A small indoor robot rolls on four castors under a steel floor plate. This part hangs one castor from the plate.

Datum: the plate's underside, midway between the two threads below.
- Plate: 6 mm thick, with two M6 threads through it, 24 mm apart in the direction of travel. It can be reached only from below. The wheel turns in an opening in the plate, whose edge runs 8 mm from the line of threads, on the castor's side.
- Castor: 100 mm wheel on a steel sleeve, 12 mm outside and 40 long, with a bore for an M8 screw. The axle lies across the direction of travel, 20 mm below the plate.
- The sleeve's end bears on this part, 10 mm to the side of the line of threads.
- Load: up to 300 N upward at the middle of the sleeve, and 225 N fore and aft when the castor meets a sill.
- Stay at least 25 mm above the floor, which is 70 mm below the plate.
- Dry indoor use; 400 a year.

The castor hangs from one side, so the block needs a broad foot and a long axle thread. I cut it from 40 x 20 mm aluminium flat bar. The bar's sides stay as drawn; only the ends are faced, to a height of 29 mm, and the holes drilled.

Two 6.6 mm holes run right through, for M6 x 35 screws from below. They reach through all 6 mm of the plate's thread. The foot laps 2 mm over the plate's opening, and so tips about the opening's edge. The 300 N acts 22 mm outside that edge, and the screws stand 8 mm inside it. They therefore pull with 300 × 22/8 = 825 N together, which is little for two M6.

The M8 axle thread crosses the full 20 mm, 20 mm below the top. It passes between the screw holes with 4.7 mm of metal on each side, and has 5 mm below it.

CAD program (OpenSCAD, mm):

```openscad
// Castor block. It hangs under z = 0; a screw holds the castor's sleeve against its side.

$fn = 96;

CASTOR_D = 100;
BLOCK = [40, 20];
BLOCK_PITCH = 24;
CASTOR_BLOCK_H = 29;
FLOOR_Z = 70;
CLEAR_6 = 6.6;
SIDES = [-1, 1];  // fore and aft
eps = 0.01;

// A through hole from the origin down the z axis.
module bore(d, depth) {
    translate([0, 0, -depth - eps])
        cylinder(d = d, h = depth + 2 * eps);
}

module hanger() {
    difference() {
        translate([-BLOCK[0] / 2, -BLOCK[1] / 2, -CASTOR_BLOCK_H])
            cube([BLOCK[0], BLOCK[1], CASTOR_BLOCK_H]);

        for (s = SIDES)
            translate([s * BLOCK_PITCH / 2, 0, 0])
                bore(CLEAR_6, CASTOR_BLOCK_H);

        translate([0, BLOCK[1] / 2, CASTOR_D / 2 - FLOOR_Z])
            rotate([-90, 0, 0])
                bore(8, BLOCK[1]);  // tapped
    }
}

hanger();
```
